Finger-tightened to between 0.3 and 0.5 N m, this control locks the slope setting of a builder's level and also serves as the grip for pushing the setting along. It bears on a flat stack of a 0.15 mm spring washer and a 0.8 mm plain washer, both 9 mm across with 3.2 mm holes. Below the bearing face, the M3 × 0.5 thread in the sliding piece runs from 2.45 to 9.55 mm deep, and opens into a recess 5 mm across and 1.5 mm deep. The control must come free in half a turn but never unscrew past 0.8 turn, or the sliding piece could leave its slot. A housing that rises 4.15 mm above the bearing face stands 10.5 mm from the axis at one end of travel. Sites are wet; the yearly need is 5,000.

The head is 12.7 mm across, so 0.5 N m needs about 39 N at each side of the rim, within finger strength. It also clears the housing, which is 10.5 mm from the axis. A 7 mm neck, 2.8 mm high, lifts the 2.5 mm thick head off the washers for grip and forms the bearing shoulder. With friction of 0.15, 0.3 N m gives about 430 N of clamp.

The M3 shank is 9.95 mm long, with its first 1.5 mm left plain as run-out for the threading tool. It ends in a tip 3.8 mm across and 0.6 mm thick, spun over inside the recess after the screw is in. When tight, the tip stands 0.4 mm off the recess floor. At 0.5 mm pitch, that stops the screw at 0.8 turn.

The screw is turned from C45 bar, its rim knurled, and zinc plated.

The part in OpenSCAD (millimetres):

```openscad
// Thumbscrew.

$fn = 96;

inch = 25.4;
web_t = 2.5;
head_w = inch / 2;
arm_t = (head_w - web_t) / 2;
plate_t = 2.5;
recess_depth = 1.5;
knob_d = inch / 2;
knob_t = 2.5;
knob_chamfer = 0.4;
neck_d = 7;
neck_h = 2.8;
washer_t = 0.8;
spring_t = 0.15;
thread_d = 3;
// the spun-over tip stops the screw before the spring is slack or the boss out of its slot
tip_d = 3.8;
tip_t = 0.6;
back_off = 0.4;
thread_l = spring_t + washer_t + web_t + arm_t + plate_t - recess_depth + back_off;
eps = 0.01;  // overlap of joined bodies

module knob() {
    // the knurled rim is drawn plain
    hull() {
        cylinder(d = knob_d - 2 * knob_chamfer, h = knob_t);
        translate([0, 0, knob_chamfer])
            cylinder(d = knob_d, h = knob_t - 2 * knob_chamfer);
    }
}

module screw_blank(shank) {
    translate([0, 0, neck_h]) knob();
    cylinder(d = neck_d, h = neck_h + eps);
    translate([0, 0, -shank]) cylinder(d = thread_d, h = shank + eps);
}

// the tip, as spun over in the slider's recess
module tip() {
    translate([0, 0, -thread_l - tip_t]) cylinder(d = tip_d, h = tip_t);
}

union() {
    screw_blank(thread_l + eps);
    tip();
}
```
